- Closes a small greased gear case and carries the motor.
- Datum: output shaft axis and the motor's mounting face; x rearward, y up, heights into the case.
- Motor: axis (36.1, −51.1), centring boss 6.45 x 1.8 mm, M3 holes 8.5 mm either side in x.
- Gear pins, 2 mm, ends at height 1.2: (36.1, −36.1), (25.5, −25.5), (12.7, −12.7). Their gears start at heights 4, 8 and 12.5.
- Shaft bush: 8 mm seat, 4 mm long, 12 mm flange on the inside. Side load 14 N, up to 63 N in a jam.
- Case rim at height 2, wall 2 mm. Its outline is a belt round radii of 19 (shaft), 15 (motor), 16 (first pin) and 19 mm (third pin).
- Case screws, 2.9 mm: (−3.6, 20.2), (−16.8, −11.8), (22.5, −60.5), (48.4, −23.7).
- A clutch turns 0.6 mm outside the lid at the shaft.
- 10,000 a year.

Gear centres decide whether this part works, so one mould half forms every pin hole together with the locating lip. I mould it in ABS, which shrinks little and evenly.

The plate is 2 mm thick and flat outside, since the clutch leaves only 0.6 mm there. Everything stands inwards. The lip is 1.7 mm high and sits 0.1 mm inside the case wall, which centres the lid and helps to hold the grease.

Three 4.3 mm bosses hold the pins in 2.03 mm holes. Each ends 0.2 mm short of its gear and so serves as its thrust face. A 12 mm boss gives the bush its full 4 mm seat, bored 7.92 mm for a press fit. Even 63 N is only 63 / (8 × 4) = 2 MPa on it. The press fit stretches the bore by 0.08 / 7.92 = 1%, and ABS under lasting strain can crack in the wrong oil, so the gear grease and the bush's oil must both be types approved for ABS. The motor's centring boss has 0.15 mm of play, and round lugs carry the four case screws.

The part in CadQuery (millimetres):

```python
"""Gear lid. X and Y start at the output shaft's axis; the motor's mounting face, height 0 in the brief, lies at Z = 18."""

import math
import cadquery as cq

O = (0, 0)


def polar(radius, angle, centre=(0, 0)):
    return (centre[0] + radius * math.cos(math.radians(angle)), centre[1] + radius * math.sin(math.radians(angle)))


def bearing(start, end):
    return math.degrees(math.atan2(end[1] - start[1], end[0] - start[0]))


def slope(angle):
    return math.tan(math.radians(angle))


FINE_DRAFT = 0.6  # ribs, bosses and bores
PLAY, LEAD = 0.2, 0.3  # moulded running fits and lead-ins
CLEAR_D = 3.2
MODULE = 0.5
PINION_TEETH = 12
FAST_TEETH = 48
SLOW_TEETH = 60
FAST_SPAN, SLOW_SPAN = MODULE * (PINION_TEETH + FAST_TEETH) / 2, MODULE * (PINION_TEETH + SLOW_TEETH) / 2
TRAIN = -45
GEAR_PINS = [polar(span, TRAIN) for span in (2 * SLOW_SPAN + FAST_SPAN, 2 * SLOW_SPAN, SLOW_SPAN)]
MOTOR = polar(FAST_SPAN, -90, GEAR_PINS[0])
GEAR_LEVELS = (22, 26, 30.5)
LID = (18, 20)
CASE_WALL = 2
CASE_R, CASE_FAST_R, CASE_MOTOR_R = 19, 16, 15
GEAR_PIN_D = 2
GEAR_PIN_FOOT = 19.2
LID_SCREWS = [polar(20.5, 100), polar(20.5, 215), polar(16.5, 215, MOTOR), polar(17.5, 45, GEAR_PINS[0])]
MOTOR_BOSS_D = 6.45
MOTOR_HOLES = 8.5
BUSH = (4, 8, 12, 2, 4)  # ISO 2795: bore, seat, flange, its thickness, length of the seat


def belt(z, *wheels):
    """The taut outline round circles (centre, r), listed anticlockwise."""
    pairs = list(zip(wheels, wheels[1:] + wheels[:1]))
    normals = [bearing(a, b) - math.degrees(math.acos((ra - rb) / math.dist(a, b))) for (a, ra), (b, rb) in pairs]
    first, r = wheels[0]
    outline = cq.Workplane("XY", origin=(0, 0, z)).moveTo(*polar(r, normals[-1], first))
    for ((a, ra), (b, rb)), out, before in zip(pairs, normals, normals[-1:] + normals):
        middle = before + (out - before) % 360 / 2
        outline = outline.threePointArc(polar(ra, middle, a), polar(ra, out, a)).lineTo(*polar(rb, out, b))
    return outline.close()


def taper(at, d, wide, narrow, draft=FINE_DRAFT):
    """A round pin along Z that has the diameter d at its narrow end."""
    length = abs(wide - narrow)
    return cq.Solid.makeCone(
        d / 2, d / 2 + length * slope(draft), length, cq.Vector(*at, narrow), cq.Vector(0, 0, wide - narrow)
    )


def bore(places, d, mouth, floor, lead=0.0):
    """Holes along Z, with a lead-in chamfer at the mouth."""
    holes = cq.Workplane("XY", origin=(0, 0, mouth)).pushPoints(places).circle(d / 2).extrude(floor - mouth)
    if lead:
        for at in places:
            holes = holes.union(taper(at, d, mouth, mouth + math.copysign(lead, floor - mouth), 45))
    return holes


def pin_seat(at, mouth, floor, d, lead=LEAD):
    """A cored hole that fits its pin at the floor and leads it in at the mouth."""
    mouth_d = d + 2 * abs(floor - mouth) * slope(FINE_DRAFT) - 0.02
    return cq.Workplane(obj=taper(at, d, mouth, floor)).union(
        taper(at, mouth_d, mouth, mouth + math.copysign(lead, floor - mouth), 45)
    )


def case_outline(inset, z=0):
    return belt(
        z,
        (O, CASE_R - inset),
        (MOTOR, CASE_MOTOR_R - inset),
        (GEAR_PINS[0], CASE_FAST_R - inset),
        (GEAR_PINS[2], CASE_R - inset),
    )


def make_gear_lid():
    out, face = LID
    lid = case_outline(0, out).extrude(face - out)
    lid = lid.union(cq.Workplane("XY", origin=(0, 0, out)).pushPoints(LID_SCREWS).circle(3.6).extrude(face - out))

    # locating rim
    lid = lid.union(case_outline(CASE_WALL + 0.1, face).extrude(1.7, taper=2))
    pocket = case_outline(CASE_WALL + 1.3).extrude(1.7, taper=2).mirror("XY").translate((0, 0, face + 1.7))
    lid = lid.cut(pocket)

    # seat of the output bush
    lid = lid.union(taper(O, BUSH[2], face, out + BUSH[4]))
    lid = lid.cut(bore([O], BUSH[1] - 0.08, out + BUSH[4], out, 0.3))

    # gear pins
    for at, level in zip(GEAR_PINS, GEAR_LEVELS):
        lid = lid.union(taper(at, 4.3, face, level - PLAY))
        lid = lid.cut(pin_seat(at, level - PLAY, GEAR_PIN_FOOT - 0.1, GEAR_PIN_D + 0.03))

    # motor and screws
    lid = lid.cut(bore([MOTOR], MOTOR_BOSS_D + 0.15, out, face, 0.3))
    return lid.cut(bore(LID_SCREWS + [polar(MOTOR_HOLES, a, MOTOR) for a in (0, 180)], CLEAR_D, out, face))


result = make_gear_lid()
```
